- Holds one wheel's gearmotor up against the underside of a 3 mm acrylic plate on a teaching robot.
- Datum: the plate's underside, midway between two M2 clearance holes 18 mm apart across the axle. x runs outward along the axle.
- Gearmotor: 12 mm wide, 10 mm high, with a 6.6 mm wide flat against the plate and its front face at x = 13.5. Its open gearbox has a gap between two brass plates from x = 5.3 to 7.3, free to a depth of 0.8 mm from either side; further in are a post and a gear.
- The plate ends at x = 4.5.
- Wheel: from x = 6.5 outward, only a 28 mm opening round the axle is free, up to x = 15.
- Loads: 2.5 N upward from the floor at x = 16; 0.1 N·m about the axle when stalled.
- A pupil tightens it by screwdriver and mustn't be able to bend the plate.
- Indoor use; 8,000 a year.

Tightening must end on a hard stop, yet the motor must stay pressed. So the floor works as a spring, and I mould the part in PA6, which is tough enough to flex.

The channel is 12.5 mm wide. Of the floor, only a 6 x 1.2 mm pad, 0.3 mm high, touches the motor, and it leaves the ears 0.15 mm short of the plate. At an estimated 300 N/mm, closing that gap presses the motor with 45 N; then the ears seat. Over half the motor's 6.6 mm flat this resists 45 × 3.3 = 149 N·mm, against 100 at stall. That holds for a new part. PA6 relaxes, and if half the force goes, only 74 N·mm is left. A stall then tips the motor until the floor presses with 100/3.3 = 30 N. For these 8 N more it dips 0.03 mm, which turns the motor by about half a degree and does no harm.

The wheel's lift pivots on the plate's edge and adds 2.5 × 11.5/4.5 = 6.4 N at the screws, well below even half the clamp force.

Two keys, 1.75 mm wide, stand in the 2 mm gearbox gap and hold the motor endways. Hexagon seats in the ears keep the M2 nuts from turning. The walls are 1.6 mm, but only 0.7 mm where the nuts' seats run down the outsides of the side walls. The open ends lean 3° where core and cavity meet.

CAD program (CadQuery, mm):

```python
"""Motor saddle. Hangs under the acrylic plate, on which its upper face, z = 0, seats once the screws are tight; its keys stand between the gearbox plates. x runs along the axle from the screws."""

import math

import cadquery as cq

SIDES = (1, -1)
DRAFT, ROOT_R = 0.75, 0.45  # of moulded walls and ribs
SHUT_OFF = 3  # lean of the edges at which a mould's core shuts on its cavity
LEAD_IN = 0.3
M2_HOLE = 2.2
MOTOR_W = 12
MOTOR_H = 10
GEARBOX_L = 9
MOTOR_X = 46  # gearbox face, from the robot's middle like SADDLE_X
GEAR_PLATE = 0.8
MID_PLATE_Z = -6.2
SADDLE_X, SADDLE_PITCH = 32.5, 18
SADDLE_WALL, SADDLE_BACK, SADDLE_FRONT, EAR_W, EAR_H, NUT_SEAT = 1.6, 5, 12, 7, 4, 2
SADDLE_GAP, SADDLE_PAD, PAD_H = 0.15, (6, 1.2), 0.3
SADDLE_DEPTH, SADDLE_ROOM = MOTOR_H - SADDLE_GAP + PAD_H, MOTOR_W + 0.5


def saddle_channel():
    lead_in = (
        cq.Workplane("XY")
        .rect(2 * SADDLE_FRONT + 4, SADDLE_ROOM + 2 * LEAD_IN)
        .extrude(-2 * LEAD_IN, taper=45)
    )
    return (
        cq.Workplane("XY")
        .rect(2 * SADDLE_FRONT + 4, SADDLE_ROOM)
        .extrude(-SADDLE_DEPTH, taper=DRAFT)
        .faces("<Z")
        .edges("|X")
        .fillet(ROOT_R)
        .union(lead_in)
    )


def saddle_block():
    """The saddle's outside, without its ears. Its open ends lean more than its sides."""
    height = SADDLE_DEPTH + SADDLE_WALL
    end_lean = height * math.tan(math.radians(SHUT_OFF))
    side_lean = height * math.tan(math.radians(DRAFT))
    half_w = SADDLE_ROOM / 2 + SADDLE_WALL
    across = (
        cq.Workplane("YZ")
        .polyline([(-half_w, 0), (half_w, 0), (half_w - side_lean, -height), (side_lean - half_w, -height)])
        .close()
        .extrude(SADDLE_FRONT + 1, both=True)
    )
    return (
        cq.Workplane("XZ")
        .polyline([
            (-SADDLE_BACK, 0),
            (SADDLE_FRONT, 0),
            (SADDLE_FRONT - end_lean, -height),
            (end_lean - SADDLE_BACK, -height),
        ])
        .close()
        .extrude(SADDLE_ROOM, both=True)
        .intersect(across)
    )


gap = MOTOR_X - SADDLE_X - GEARBOX_L + GEAR_PLATE, MOTOR_X - SADDLE_X + MID_PLATE_Z

ears = cq.Workplane("XY").slot2D(SADDLE_PITCH + EAR_W, EAR_W, 90).extrude(-EAR_H, taper=DRAFT)
pad = (
    cq.Workplane("XY", origin=(0, 0, -SADDLE_DEPTH))
    .rect(*SADDLE_PAD)
    .extrude(PAD_H)
    .edges("|Z")
    .fillet(0.4)
)
keys = (
    cq.Workplane("XY", origin=(0, 0, -SADDLE_DEPTH))
    .pushPoints([(sum(gap) / 2, s * SADDLE_ROOM / 2) for s in SIDES])
    .rect(gap[1] - gap[0] - 0.25, 1.6)
    .extrude(SADDLE_DEPTH - 1, taper=0.5)
)
over_corners = 2 / math.cos(math.radians(30))
nut = (
    cq.Workplane("XY", origin=(0, 0, -NUT_SEAT))
    .polygon(6, 2.1 * over_corners)  # ISO 10511 M2
    .workplane(offset=-MOTOR_H)
    .polygon(6, (2.1 + MOTOR_H * math.tan(math.radians(0.5))) * over_corners)
    .loft(ruled=True)
)

saddle = (
    saddle_block()
    .faces("<Z")
    .edges("|X")
    .fillet(1.5)
    .union(ears)
    .cut(saddle_channel())
    .union(pad)
    .union(keys)
)
for s in SIDES:
    saddle = saddle.cut(nut.translate((0, s * SADDLE_PITCH / 2, 0)))

result = (
    saddle.faces(">Z")
    .workplane(origin=(0, 0, 0))
    .rarray(1, SADDLE_PITCH, 1, 2)
    .hole(M2_HOLE)
)
```
